- Two are needed in each actuator, 12,000 a year, one part for both places. They take the end thrust of an upright 14 mm shaft where it leaves the housing's roof.
- Roof: 11.5 mm thick, with a 17 mm hole that opens to 17.8 mm at its outer mouth. Measured from the inner face, a bronze bush fills the hole from 1 to 8 mm.
- Inside: 1.7 mm between the roof and a steel cam that turns with the shaft.
- Outside: at most 2.6 mm between the roof and a clip on the shaft, shared with a 1 mm steel shim, 22 mm across. Beyond the bush lies a 14 x 1.8 O-ring, which must be kept in its place.
- Thrust: 8 bar air pulls the shaft inward, against the outer washer: 0.8 × π/4 × (30² - 14²) = 442 N.
- Quarter turns; 0 to 50 °C, splashed outside.

Steel turns against aluminium at both faces of the roof, so each gets a moulded acetal washer.

- **Flange:** 22 mm across, matching the shim. On the roof it bears from 17.8 to 22 mm, 131 mm², so the pressure is 442 / 131 = 3.4 MPa.
- **Thickness:** 1.5 mm leaves 0.2 mm to the cam inside and, with the shim, at most 0.1 mm to the clip outside. The shaft turns freely with little end float.
- **Spigot:** 16.8 mm across, it centres the washer in the 17 mm hole. It is 1 mm high, all that the bush leaves on the inside. On the outside the same spigot closes the O-ring's room to 2.5 mm, so no separate retaining ring is needed.
- **Bore:** 14.3 mm stays clear of the shaft, since the bush does the guiding.

The model, in FreeCAD:

```python
"""Thrust washer. Its spigot centres it in the bearing's seat; the outer one's closes the O-ring's gland."""

import FreeCAD as App
import Part
from FreeCAD import Vector

SHAFT_D = 14
UPPER_D = 17
THRUST_D = 22
THRUST_T = 1.5
SPIGOT_H = 1

flange = Part.makeCylinder(THRUST_D / 2, THRUST_T)
spigot = Part.makeCylinder((UPPER_D - 0.2) / 2, THRUST_T + SPIGOT_H)
bore = Part.makeCylinder((SHAFT_D + 0.3) / 2, THRUST_T + SPIGOT_H + 2, Vector(0, 0, -1))
washer = flange.fuse(spigot).removeSplitter().cut(bore)

result = washer
Part.show(result)
```
